Four reaction wheels a year each need a stand that holds the wheel's axis 45 degrees off a spacecraft's deck. The wheel weighs about 4 kg, has a flat base 220 mm across and its centre of mass 50 above it. Four M4 bolts come down through its rim on a radius of 105, at 45 degrees to the slope, and need threads in the stand. The deck offers M5 threads wherever they are wanted. The four stands form a ring, 90 degrees apart, inside a radius of 390 mm, and none may cross the 45 degree lines between them. The load is 10 g down at launch, with 3 g across.

I fold the stand from one strip of 3 mm 5052 sheet, 230 wide: foot, upright, slope, foot. With the deck it closes a triangle, which is far stiffer than an open ramp. The slope rises 166 over 166, so it is 235 long, and the 220 base just fits on the flat between the bends. At 10 g the wheel presses with 390 N. Half of its share across the slope, plus the tilt from its high centre of mass, bends the sheet at the bolt row to about 30 MPa, well under the alloy's yield. Sheet of 3 mm is too thin for a good M4 thread, so self-clinching nuts sit on the slope's underside. The feet are 34 long and take two M5 screws each, 204 apart, outside the wheel's shadow enough for a key.

CAD program (OpenSCAD, mm):

```openscad
// Wheel bracket.

$fn = 96;
eps = 0.01;

CLEAR_5 = 5.5;  // clearance hole, M5
CLINCH_4 = 5.4;  // self-clinching nut, M4: shank
WHEEL_BOLT_R = 105;
WHEEL_TILT = 45;
WHEEL_SLOPE = 166;
WHEEL_BRACKET = [230, 34, 3];
WHEEL_FOOT_BOLTS = [for (x = [-20, WHEEL_SLOPE + 20], y = [-102, 102]) [x, y]];

function polar(radius, angle) = radius * [cos(angle), sin(angle)];

function circle_of(radius, count, start = 0) =
    [for (k = [0 : count - 1]) polar(radius, start + 360 * k / count)];

function unit(v) = v / norm(v);

function right(v) = [v.y, -v.x];

// The arc at corner b of a strip, on the line or shifted to its right.
function bend(a, b, c, thickness, shift) =
    let (
        u = unit(b - a),
        v = unit(c - b),
        turn = atan2(cross(u, v), u * v),
        side = sign(turn),
        r = turn > 0 ? thickness : 2 * thickness,
        centre = b + unit(v - u) * r / cos(turn / 2),
        start = atan2(u.y, u.x) - 90 * side,
        steps = ceil($fn * abs(turn) / 360)
    )
    [for (k = [0 : steps]) centre + polar(r + side * shift, start + turn * k / steps)];

// One face of a bent strip, from end to end.
function face(corners, thickness, shift) =
    let (n = len(corners))
    [
        corners[0] + shift * right(unit(corners[1] - corners[0])),
        for (i = [1 : n - 2])
            each bend(corners[i - 1], corners[i], corners[i + 1], thickness, shift),
        corners[n - 1] + shift * right(unit(corners[n - 1] - corners[n - 2]))
    ];

// The section of a bent strip, with inner radii of one thickness.
// The sheet lies to the right of the line through the corners.
module bent(corners, thickness) {
    near = face(corners, thickness, 0);
    far = face(corners, thickness, thickness);
    polygon(concat(near, [for (i = [len(far) - 1 : -1 : 0]) far[i]]));
}

// Holes from z = 0 down.
module drill(spots, d, depth) {
    for (p = spots)
        translate([p.x, p.y, -depth - eps])
            cylinder(d = d, h = depth + 2 * eps);
}

WHEEL_MOUNT_BOLTS = circle_of(WHEEL_BOLT_R, 4, 45);

module wheel_seat() {
    translate([WHEEL_SLOPE / 2, 0, WHEEL_SLOPE / 2])
        rotate([0, -WHEEL_TILT, 0])
            translate([0, 0, WHEEL_BRACKET[2]])
                children();
}

width = WHEEL_BRACKET[0];
feet = WHEEL_BRACKET[1];
t = WHEEL_BRACKET[2];

difference() {
    rotate([90, 0, 0])
        linear_extrude(height = width, center = true)
            bent([
                [WHEEL_SLOPE + feet, 0],
                [WHEEL_SLOPE, 0],
                [WHEEL_SLOPE, WHEEL_SLOPE],
                [0, 0],
                [-feet, 0]
            ], t);
    translate([0, 0, t])
        drill(WHEEL_FOOT_BOLTS, CLEAR_5, t);
    wheel_seat()
        drill(WHEEL_MOUNT_BOLTS, CLINCH_4, t);
}
```
